Two of these links, side by side, form the upper half of the toggle that closes a breaker's contacts. They also limit the toggle's travel and start its collapse on a trip.

Positions are from the top pin, with the knee pin straight below it:

- Top pin: 3 mm ends, fixed to both links.
- Knee pin: 4 mm, 20 mm below. The link turns on it.
- A fixed 4 mm steel pin must stop the links when the knee is 1.1 mm past centre. Its centre is then 15.4 mm to the side and 2.3 mm below the top pin.
- On a trip the top pin rises, and the same fixed pin must turn the links so that the toggle folds. At rest it lies 13.1 mm to the side and 0.7 mm above, and must be clear.
- Load: 185 N of compression on the pair.
- Width for each link: 1.8 mm, between a lever and the lower link.
- 10,000 operations; 120,000 links a year.

One fixed pin has to act as a stop in one position and as a kicker in another, so the link carries an ear on that side.

The ear's sloping edge touches the pin when the knee is 1.1 mm past centre. As the top pin rises, the edge is forced against the pin and turns the link toward its folded side. At the end of the trip it stands about 0.4 mm clear.

The link is blanked from 1.5 mm DC01, which leaves 0.15 mm on each side in its 1.8 mm space. It is case-hardened because the ear strikes a steel pin at every closing.

The knee hole is 4.15 mm, for free turning. The top hole is 3.1 mm and takes a riveted pin end. A body 8.6 mm wide leaves 2.2 mm of steel beside the larger hole, more than the sheet's thickness, so it pierces cleanly. Half the load there gives 92 / (4.45 x 1.5) = 14 MPa.

The model, in build123d:

```python
"""Upper link."""

from math import acos, atan2, degrees
from build123d import *

CUT = Mode.SUBTRACT
SHEET = 1.5
PLAY = 0.15
PIN_D = 3
SPACER_D = 4
CROSSBAR_AXIS = Vector(73, 18)
CRADLE_PIVOT = Vector(101, 45)
KICKER = Vector(97.5, 56)
ARM_PIN = Vector(14.5, 2)  # on the crossbar
LINK_PIN = Vector(-19, 10)
UPPER_LINK = 20
LOWER_LINK = 15.5
UPPER_LINK_W = 8.6
OPEN = 24
CRADLE_TRIPPED = -13
KICK_SHORT = 2.5


def turned(point, angle):
    return point.rotate(Axis.Z, angle)


def heading(way):
    return degrees(atan2(way.Y, way.X))


def toggle(cradle, crossbar, side):
    """Top pin, knee and bottom pin of the toggle; side is 1 when it is straight, -1 when folded."""
    top, bottom = CRADLE_PIVOT + turned(LINK_PIN, cradle), CROSSBAR_AXIS + turned(ARM_PIN, crossbar)
    span = (bottom - top).length
    fold = degrees(acos((UPPER_LINK**2 + span**2 - LOWER_LINK**2) / (2 * UPPER_LINK * span)))
    return top, top + turned(bottom - top, side * fold) * (UPPER_LINK / span), bottom


def flank(start, end, pin_d, over):
    """Ends of the edge that lies to the left of a pin which slides from start to end."""
    way = (end - start).normalized()
    aside = turned(way, 90) * (pin_d / 2)
    return start + aside - way * over, end + aside + way * over


TOP, KNEE, BOTTOM = toggle(CRADLE_TRIPPED, OPEN, -1)


def outline(points, corner, holes=()):
    """A side view with rounded corners, and holes as (centre, diameter)."""
    with BuildSketch(Plane.YZ) as side:
        Polygon(*points, align=None)
        fillet(side.vertices(), corner)
        for centre, d in holes:
            with Locations(centre):
                Circle(d / 2, mode=CUT)
    return side.sketch


# Its ear meets the kicker pin: this stops the knee past centre, and folds the toggle when the cradle rises.
top, knee, _ = toggle(0, 0, 1)
ear = flank(turned(KICKER - top, -90 - heading(knee - top)), turned(KICKER - TOP, -90 - heading(KNEE - TOP) - KICK_SHORT), SPACER_D, 2.5)
r = UPPER_LINK_W / 2
points = [(-r, r), (-r, -UPPER_LINK - r), (r, -UPPER_LINK - r), (r, -12), ear[0] + Vector(-2, -4), *ear, (r, r)]
with BuildPart() as link:
    extrude(outline(points, 2, [((0, 0), PIN_D + 0.1), ((0, -UPPER_LINK), SPACER_D + PLAY)]), SHEET / 2, both=True)

result = link.part
```
